Upright plate in the seam between two plastic hull halves of a buoy; it takes the mooring's pull up to the crane. Datum: x from the buoy's axis, z from the ground.

- Shackles, 9.5 pin, 13 jaw: lifting at (421, 434), mooring at (170, 12). The mooring eye takes two pressed bushes, 13.58 outside, 3.9 long, flange 2.
- Load: 2,000 N up at one eye, down at the other.
- Hull in section: well wall x = 134, underside from (204, 80) to (450, 199), side x = 450, deck z = 407.
- 16 mm sleeves cross at (419, 241) and (419, 374), and move 4.4 either way in x.
- Ring at z = 70 to 76, slot 57 long about x = 170; M12 bolt at (170, 47).
- Deck plate at z = 407 to 412, slots x = 140.5 to 233.5 and 268.5 to 303.5. Above it, M10 bolts at x = 156, 216 and 286, z = 428, settle by 2 either way.
- Sea water; 25 a year.

One plate holds both eyes, so the pull never enters the plastic. It is laser-cut from 316. The jaw of 13 less two bush flanges leaves 9, so it is 8 thick.

Both eyes have a radius of 12. The mooring eye is the weaker: at least (24 − 13.5) × 8 = 84 mm², or 24 MPa at 2,000 N. Its seat is drilled and reamed for the bushes; the lifting eye is a plain 10.5 hole.

The sleeves run in level slots of 26 × 17, which give 5 each way for the 4.4 of movement. The M10 bolts have upright slots of 15 × 11, so the parts above are bolted where they settle.

A tongue 56 wide passes the ring, and two tabs pass the deck plate. The main top edge stops at z = 405, 2 short of that plate, so it never holds it up. A window between the load-bearing edges saves 2.6 kg; the frame left needs a proof load.

The model, in build123d:

```python
"""Keel plate. The left plate: the sleeves slide in its slots as the floats grow and shrink."""

import math
from build123d import *

FLAT_R = 204
WELL_R = 134  # the sea flushes the gap round the pod
HULL_Z = 80
KNUCKLE_Z = 199
DECK_Z = 407
BOLT_X = 419
BOLT_Z = (241, 374)
SLEEVE_SLOT = (26, 17)  # in the left keel plate: 5 each way, where 35 K moves an ear by 4.4 against the steel
KEEL_T = 8
LIFT_EYE = (421, 434)
MOOR_EYE = (170, 12)
EYE_R, EYE_HOLE = 12, 10.5
BUSH_SEAT = 13.5
KEEL_TOP = DECK_Z - 2  # under the deck plate, which lies on the floats
LIFT_LUG = ((398, DECK_Z), (446, 402))  # inner and outer root
KEEL_STEP = (440, 340)  # below this height the plate's edge lies back in the seam
KEEL_WINDOW = ((165, 115), (375, 220), (375, 365), (165, 365))
TONGUE_W, TONGUE_Z = 56, 40  # the mooring lug tapers below this height
RING_TOP = 76  # the floats hang clear of the ring by more than their height scatters
RING_BOLT_Z = 47
TAB_X = (216, 286)  # tower bolts
TAB_W, TAB_TOP, TAB_R = 32, 446, 6
TAB_BOLT_Z = 428
TAB_SLOT = 15  # upright, in the keel plate: tower and pod are bolted where they come to rest
POD_BOLT_X = 156
M10_HOLE = 11
M12_HOLE = 13
KEEL_TABS = [(POD_BOLT_X - 14, TAB_X[0] + TAB_W / 2), (TAB_X[1] - TAB_W / 2, TAB_X[1] + TAB_W / 2)]  # from, to


def polar(radius, angle, about=(0, 0)):
    return about[0] + radius * math.cos(math.radians(angle)), about[1] + radius * math.sin(math.radians(angle))


def tangent(point, centre, radius, side):
    """Where a line from point touches a circle; side 1 is anticlockwise round the circle."""
    away = math.atan2(point[1] - centre[1], point[0] - centre[0])
    return polar(radius, math.degrees(away + side * math.acos(radius / math.dist(point, centre))), centre)


def keel_plate(sleeve_ways):
    """x is the radius and y the height. Mooring eye, lifting eye, pod and tower all hang on this one plate."""
    inner, outer = MOOR_EYE[0] - TONGUE_W / 2, MOOR_EYE[0] + TONGUE_W / 2
    lug_in, lug_out = LIFT_LUG
    with BuildPart() as keel:
        with BuildSketch() as outline:
            with BuildLine():
                tip = tangent((inner, TONGUE_Z), MOOR_EYE, EYE_R, 1), tangent((outer, TONGUE_Z), MOOR_EYE, EYE_R, -1)
                head = tangent(lug_out, LIFT_EYE, EYE_R, 1), tangent(lug_in, LIFT_EYE, EYE_R, -1)
                Polyline(head[1], lug_in, (lug_in[0], KEEL_TOP), (WELL_R, KEEL_TOP), (WELL_R, RING_TOP), (inner, RING_TOP), (inner, TONGUE_Z), tip[0])
                ThreePointArc(tip[0], polar(EYE_R, -90, MOOR_EYE), tip[1])
                Polyline(tip[1], (outer, TONGUE_Z), (outer, RING_TOP), (FLAT_R - 1, RING_TOP), (FLAT_R - 1, HULL_Z),
                         (KEEL_STEP[0], KNUCKLE_Z), KEEL_STEP, (lug_out[0], KEEL_STEP[1] + KEEL_T), lug_out, head[0])
                ThreePointArc(head[0], polar(EYE_R, 90, LIFT_EYE), head[1])
            make_face()
            for start, end in KEEL_TABS:
                with Locations(((start + end) / 2, DECK_Z)):
                    RectangleRounded(end - start, 2 * (TAB_TOP - DECK_Z), TAB_R)
            with BuildSketch(mode=Mode.SUBTRACT) as window:
                Polygon(*KEEL_WINDOW, align=None)
                fillet(window.vertices(), 25)
            add(sleeve_ways, mode=Mode.SUBTRACT)
            with Locations([(x, TAB_BOLT_Z) for x in (POD_BOLT_X, *TAB_X)]):
                SlotOverall(TAB_SLOT, M10_HOLE, rotation=90, mode=Mode.SUBTRACT)
        extrude(amount=KEEL_T)
        for at, diameter in ((LIFT_EYE, EYE_HOLE), (MOOR_EYE, BUSH_SEAT), ((MOOR_EYE[0], RING_BOLT_Z), M12_HOLE)):
            with Locations(at):
                Hole(diameter / 2)
    return keel.part


with BuildSketch() as slots:
    with Locations([(BOLT_X, z) for z in BOLT_Z]):
        SlotOverall(*SLEEVE_SLOT)

result = keel_plate(slots.sketch)
```
